Operators of a glue dispenser clamp the plastic glue barrel by hand, several times a day. This is the piece they turn.

- It runs in an M4 thread through the front of a clamp ring.
- The barrel's wall is 6.5 mm behind the ring's front face; slightly thicker barrels bring it 1.2 mm nearer.
- An M4 lock nut, 3.2 mm thick, sits on it against the ring's front.
- Finger force only; the barrel's wall must not be cut.
- Glue and solvent wipes every day.
- Room in front of the ring: 40 mm long, 20 mm in diameter.
- 200 a year.

Solvent and constant handling would soon wear a coating off, so it is bare stainless 303, which also turns cleanly. Apart from the knurl, all its faces are round about one axis, so a lathe makes it complete from bar; tumbling takes off the sharp edges.

The M4 shank is 14 mm long: 6.5 mm to reach the barrel, 3.2 mm for the lock nut, and 4.3 mm from there to the head. The thread stops 2 mm short of the head, so 2.3 mm is left for screwing further in. Its tip is flat, 3 mm across, with a small chamfer, so no sharp edge meets the plastic.

The head is 11 mm in diameter and 12 mm long. That gives two fingertips room, and the small diameter keeps the torque low. Its outer end narrows to 7 mm, so there is no edge to catch a glove.

Wet or gluey fingers slip on a smooth head: with a 30 N pinch and a friction of 0.1 they turn it with only 30 x 0.1 x 11 = 33 N mm, a third of what dry fingers manage at 0.3. So the 9 mm between the head's chamfers have a straight knurl of 0.8 mm pitch, 11 mm over the finished knurl, whose ridges press into the fingertips. The same lathe rolls it, on a head turned slightly smaller, since rolling raises the metal. The grooves are 0.35 mm deep and run out on both chamfers, so glue can be brushed out along them.

CAD program (FreeCAD, mm):

```python
"""Thumbscrew. z = 0 is the head's underside and the tip points to -z; with the tip on the barrel, the ring's front face is at z = -7.5."""

import FreeCAD as App
import Part
from FreeCAD import Vector

THUMB_D, THUMB_L, THUMB_SHANK = 11, 12, 14
KNURL_RIDGES, KNURL_FLANK = 43, 0.5  # straight knurl of 0.8 pitch; its 90 degree grooves are 0.35 deep

ORIGIN, Z_AXIS = Vector(0, 0, 0), Vector(0, 0, 1)


def turned(profile):
    """Revolves a profile of (diameter, z) about the z axis."""
    points = [Vector(d / 2, 0, z) for d, z in profile]
    return Part.Face(Part.makePolygon(points + points[:1])).revolve(ORIGIN, Z_AXIS, 360)


THUMBSCREW = [(0, -THUMB_SHANK), (3, -THUMB_SHANK), (4, 0.5 - THUMB_SHANK), (4, 0), (THUMB_D - 2, 0), (THUMB_D, 1), (THUMB_D, THUMB_L - 2), (THUMB_D - 4, THUMB_L), (0, THUMB_L)]

# the seam of the turned faces lies in the first groove, so that every ridge stays one face
blank = turned(THUMBSCREW).rotated(ORIGIN, Z_AXIS, 180 / KNURL_RIDGES)

groove = Part.makeBox(KNURL_FLANK, KNURL_FLANK, THUMB_L, Vector(-KNURL_FLANK / 2, -KNURL_FLANK / 2, 0))
groove = groove.rotated(ORIGIN, Z_AXIS, 45).translated(Vector(THUMB_D / 2, 0, 0))
grooves = [groove.rotated(ORIGIN, Z_AXIS, (i + 0.5) * 360 / KNURL_RIDGES) for i in range(KNURL_RIDGES)]

result = blank.cut(grooves)  # the grooves run out on the chamfers
Part.show(result)
```
